Behind a motor's winding sits a round circuit board whose sensors read the rotor. Design the piece that carries it. z = 0 is the winding insulator's end, + toward the board.

- Insulator: a rim 40.6 mm outside and 1.4 thick, with six slots 3 mm wide and 3.6 deep, at 0°, 60° and so on. The sensors' timing depends on them. The piece is glued to this rim.
- Six terminal pins, 1 mm thick, at 19 mm radius, at 30°, 90° and so on. They stand up to z = 9.5 and must find 1.3 mm holes in the board.
- Board: 41 mm across, 1.6 thick, its face at z = 6.9. It has three 2.4 mm holes at 13.8 radius, at 0°, 120° and 240°, for 2.2 × 8 tapping screws.
- A magnet, 20 mm across, spins in the middle up to z = 4.3.
- The can's bore is 42 mm.

A plug is pushed into the board by hand. Warm, dry; 200,000 a year.

The piece has to set the board's height and angle and thread six pins at once. One moulding in PBT-GF30 does all of it; the material stays stiff and keeps its size when warm.

It is a shallow cup, 6.9 mm high and 41.7 across, so it drops into the can. Its floor is 1.3 mm thick, with a 23 mm eye that clears the magnet by 1.5 mm, or by 1.4 where the feet of the screw bosses reach into it. The outer wall, 1.1 mm thick, supports the board near its edge when the plug is pushed in.

Six keys, 2.9 mm wide and 2 long, enter the insulator's slots and fix the sensors' angle. Each terminal pin has a guide tube that opens at 2.2 mm and narrows to 1.2. A pin that leans a little is led to its hole in the board.

Three bosses, 4.6 mm across with 1.9 mm holes, take the screws 6.4 mm deep. The tall walls have draft for one straight opening.

The model, in OpenSCAD:

```openscad
// Board holder.

$fn = 96;
eps = 0.01;

DRAFT = 1;
SLOTS = 6;
INSULATOR_D = 40.6;
RIM_WALL = 1.4;
KEY_W = 3;
KEY_H = 2;
TERMINAL_R = 19;
TERMINAL_ANGLES = [for (k = [0 : SLOTS - 1]) (k + 0.5) * 360 / SLOTS];
HOLDER_D = 41.7;
HOLDER_L = 6.9;
HOLDER_FLOOR = 1.3;
HOLDER_WALL = 1.1;
HOLDER_EYE = 23;
BOSS_D = 4.6;
BOSS_HOLE = 1.9;
BOSS_R = 13.8;
BOSS_ANGLES = [0, 120, 240];
// funnelled tubes lead the terminal pins into the board's holes
GUIDE_D = 3.2;
GUIDE_BORE = 1.2;
GUIDE_MOUTH = 2.2;

// How far a drafted wall moves over a length.
function lean(length, angle = DRAFT) = length * tan(angle);

outer = HOLDER_D / 2;
slope = lean(HOLDER_L, 0.55);
wall = [
    [HOLDER_EYE / 2, 0], [outer, 0], [outer - slope, HOLDER_L], [outer - HOLDER_WALL, HOLDER_L],
    [outer - HOLDER_WALL - slope, HOLDER_FLOOR], [HOLDER_EYE / 2, HOLDER_FLOOR],
];

module polar(radius, angles) {
    for (angle = angles)
        rotate([0, 0, angle]) translate([radius, 0, 0]) children();
}

// A conical cutter from z = 0 to h, carried on past both ends.
module taper_hole(h, r1, r2) {
    over = eps * (r2 - r1) / h;
    translate([0, 0, -eps])
        cylinder(h = h + 2 * eps, r1 = r1 - over, r2 = r2 + over);
}

// A key below z = 0, with walls that lean in towards its far end.
module key(size, height, angle) {
    root = [for (s = size) s + 2 * lean(eps, angle)];
    tip = [for (s = size) s - 2 * lean(height, angle)];
    translate([0, 0, eps])
        mirror([0, 0, 1])
            linear_extrude(height = height + eps, scale = [tip[0] / root[0], tip[1] / root[1]])
                square(root, center = true);
}

difference() {
    union() {
        rotate_extrude($fn = 360)
            offset(r = -0.5) offset(delta = 0.5) polygon(wall);
        polar(BOSS_R, BOSS_ANGLES)
            cylinder(h = HOLDER_L, r1 = BOSS_D / 2 + lean(HOLDER_L), r2 = BOSS_D / 2);
        polar(TERMINAL_R, TERMINAL_ANGLES)
            cylinder(h = HOLDER_L, r1 = GUIDE_D / 2 + slope, r2 = GUIDE_D / 2);
        // keys in the insulator's rim set the sensors' timing
        polar((INSULATOR_D - RIM_WALL) / 2, [for (k = [0 : SLOTS - 1]) k * 360 / SLOTS])
            key([RIM_WALL, KEY_W - 0.1], KEY_H, 2);
    }
    polar(BOSS_R, BOSS_ANGLES)
        taper_hole(HOLDER_L, BOSS_HOLE / 2 - slope, BOSS_HOLE / 2);
    polar(TERMINAL_R, TERMINAL_ANGLES) {
        taper_hole(HOLDER_L, GUIDE_BORE / 2 + slope, GUIDE_BORE / 2);
        taper_hole(HOLDER_FLOOR, GUIDE_MOUTH / 2, GUIDE_BORE / 2);
    }
}
```
